This beam forms the right side of a glue dispenser's base. Datum: its lower front outer corner; sizes in mm.

- Three cross members meet its inner face, 30 inward, at 10, 290 and 480 back; two M6 each, 60 and 77 up.
- An 8 thick deck lies flush with the top at 100 up; its edge is 26.3 inward.
- A gantry column stands against the outer face: M6 at 527 and 579 back, 25 and 72 up; 4 mm dowels at 553 back, 22 and 75 up. A 22 cable hole passes at 553 back, 48 up.
- Below: M8 feet at 40 and 572 back, and a floor tray on M4 at 90, 230, 380 and 520, all 15 inward.
- A rear panel closes the end at 612, on two M4.

The column can be pushed outward with 325 N, 409 up. Each foot carries 200 N. The frame must be earthed through its joints. We need 300 a year.

The same section serves the whole 612 mm, so I extrude it in 6063-T6 and only saw, mill and drill it. It is a hollow box, 30 × 100 mm, and each wall is as thick as its screws ask.

- Outer wall, 8 mm: it takes the column's M6 threads. The push gives 325 × 409 / 72 = 1850 N on the upper pair, or about 12 MPa of thread shear.
- Inner wall, 6 mm: the cross members' screw heads pass through 11 mm holes in the outer wall and bear on it from inside.
- Foot, 14 mm: a full thread for the M8 feet.
- Web, 8 mm, under the top: it takes the rear panel's upper M4.

A 4 mm ledge carries the deck's edge. The top also has a T-slot with an 8.5 mm mouth. The bolted faces are masked when the member is anodised, so that the joints conduct.

The part in FreeCAD (millimetres):

```python
"""Right side member."""

import FreeCAD as App
import Part
from FreeCAD import Vector

X, Y, Z = Vector(1, 0, 0), Vector(0, 1, 0), Vector(0, 0, 1)
PITCH = {3: 0.5, 4: 0.7, 5: 0.8, 6: 1, 8: 1.25, 10: 1.5}
CLEAR = {3: 3.4, 4: 4.5, 5: 5.5, 6: 6.6, 8: 9}
SPOTFACE = {3: 6, 4: 7.5, 5: 10, 6: 11}
DOWEL_SEAT = 3.98
LEAD_IN = 0.3
BASE_D = 612
BASE_Z = 20
DECK_Z = 120
DECK_T = 8
SIDE_W, SIDE_H, LEDGE = 30, DECK_Z - BASE_Z, 4
SIDE_OUTER_WALL, SIDE_INNER_WALL, SIDE_FOOT, SIDE_WEB = 8, 6, 14, 8
T_SLOT_W, T_SLOT_LIP = 8.5, 2.5
CROSS_H = 40
CROSS_YS = (10, 290, 480)
CROSS_Z = DECK_Z - DECK_T - CROSS_H
CROSS_SCREW_ZS = (8, 25)
FOOT_YS = (40, 572)
TRAY_SCREW_YS = (90, 230, 380, 520)
REAR_SCREW_ZS = (SIDE_FOOT / 2, SIDE_H - DECK_T - SIDE_WEB / 2)
SIDE_CABLE_D, SIDE_CABLE_Z = 22, 48
COLUMN_D = 110
COLUMN_Y = 498
COLUMN_MID = COLUMN_Y + COLUMN_D / 2
COLUMN_SCREWS = [(COLUMN_MID + dy, z) for dy in (-26, 26) for z in (25, 72)]
COLUMN_DOWELS = [(COLUMN_MID, z) for z in (22, 75)]


def rounded_face(corners):
    """A face in the XZ plane from square corners (x, z, radius)."""
    points = [Vector(x, 0, z) for x, z, _ in corners]
    arcs = []
    for i, (_, _, radius) in enumerate(corners):
        p = points[i]
        back = (points[i - 1] - p).normalize()
        ahead = (points[(i + 1) % len(points)] - p).normalize()
        inward = back + ahead
        middle = p + inward * (radius * (1 - 0.5 ** 0.5))
        arcs.append((p + back * radius, middle, p + ahead * radius))
    edges = []
    for i, (start, middle, end) in enumerate(arcs):
        edges.append(Part.LineSegment(arcs[i - 1][2], start).toShape())
        edges.append(Part.Arc(start, middle, end).toShape())
    return Part.Face(Part.Wire(edges))


def drilled(shape, points, out, d, depth):
    return shape.cut([Part.makeCylinder(d / 2, depth, p, -out) for p in points])


def coned(shape, points, out, top, bottom):
    return shape.cut([Part.makeCone(top / 2, bottom / 2, (top - bottom) / 2, p, -out) for p in points])


def tapped(shape, points, out, m, depth, blind=False):
    """Threads at their major diameter; a blind one has two and a half pitches of core hole under it."""
    shape = drilled(shape, points, out, m, depth)
    if blind:
        pitch = PITCH[m]
        shape = drilled(shape, points, out, round(m - pitch, 1), depth + 2.5 * pitch)
    return shape


def reamed(shape, points, out, d, depth):
    """A hole with a lead-in."""
    shape = drilled(shape, points, out, d, depth)
    return coned(shape, points, out, d + 2 * LEAD_IN, d)


def counterbored(shape, points, out, m, depth, sink):
    shape = drilled(shape, points, out, CLEAR[m], depth)
    return drilled(shape, points, out, SPOTFACE[m], sink)


SIDE_CROSS_HOLES = [(y, CROSS_Z - BASE_Z + z) for y in CROSS_YS for z in CROSS_SCREW_ZS]


def side_profile():
    """The right side member, whose outer face is x = 0: a T-slot on top and a ledge for the deck."""
    floor = SIDE_H - DECK_T
    lip = SIDE_H - T_SLOT_LIP
    slot_left, slot_right = -(SIDE_W + T_SLOT_W) / 2, -(SIDE_W - T_SLOT_W) / 2
    outer = rounded_face([
        (-SIDE_W, 0, 1),
        (0, 0, 1),
        (0, SIDE_H, 1),
        (slot_right, SIDE_H, 0.4),
        (slot_right, lip, 0.4),
        (-SIDE_OUTER_WALL, lip, 0.4),
        (-SIDE_OUTER_WALL, floor, 0.4),
        (SIDE_OUTER_WALL - SIDE_W, floor, 0.4),
        (SIDE_OUTER_WALL - SIDE_W, lip, 0.4),
        (slot_left, lip, 0.4),
        (slot_left, SIDE_H, 0.4),
        (LEDGE - SIDE_W, SIDE_H, 0.4),
        (LEDGE - SIDE_W, floor, 0.4),
        (-SIDE_W, floor, 0.4),
    ])
    hollow = rounded_face([
        (SIDE_INNER_WALL - SIDE_W, SIDE_FOOT, 1),
        (-SIDE_OUTER_WALL, SIDE_FOOT, 1),
        (-SIDE_OUTER_WALL, floor - SIDE_WEB, 1),
        (SIDE_INNER_WALL - SIDE_W, floor - SIDE_WEB, 1),
    ])
    return outer.extrude(Y * BASE_D).cut(hollow.extrude(Y * BASE_D))


def make_right_side_member():
    member = side_profile()
    member = counterbored(member, [Vector(0, y, z) for y, z in SIDE_CROSS_HOLES], X, 6, SIDE_W, SIDE_OUTER_WALL + 2)
    member = tapped(member, [Vector(0, y, z) for y, z in COLUMN_SCREWS], X, 6, SIDE_OUTER_WALL)
    member = reamed(member, [Vector(0, y, z) for y, z in COLUMN_DOWELS], X, DOWEL_SEAT, SIDE_OUTER_WALL)
    member = drilled(member, [Vector(0, COLUMN_MID, SIDE_CABLE_Z)], X, SIDE_CABLE_D, SIDE_W)
    member = tapped(member, [Vector(-SIDE_W / 2, y, 0) for y in FOOT_YS], -Z, 8, SIDE_FOOT)
    member = tapped(member, [Vector(-SIDE_W / 2, y, 0) for y in TRAY_SCREW_YS], -Z, 4, SIDE_FOOT)
    member = tapped(member, [Vector(-SIDE_W / 2, BASE_D, z) for z in REAR_SCREW_ZS], Y, 4, 10, blind=True)
    return member


result = make_right_side_member()
Part.show(result)
```
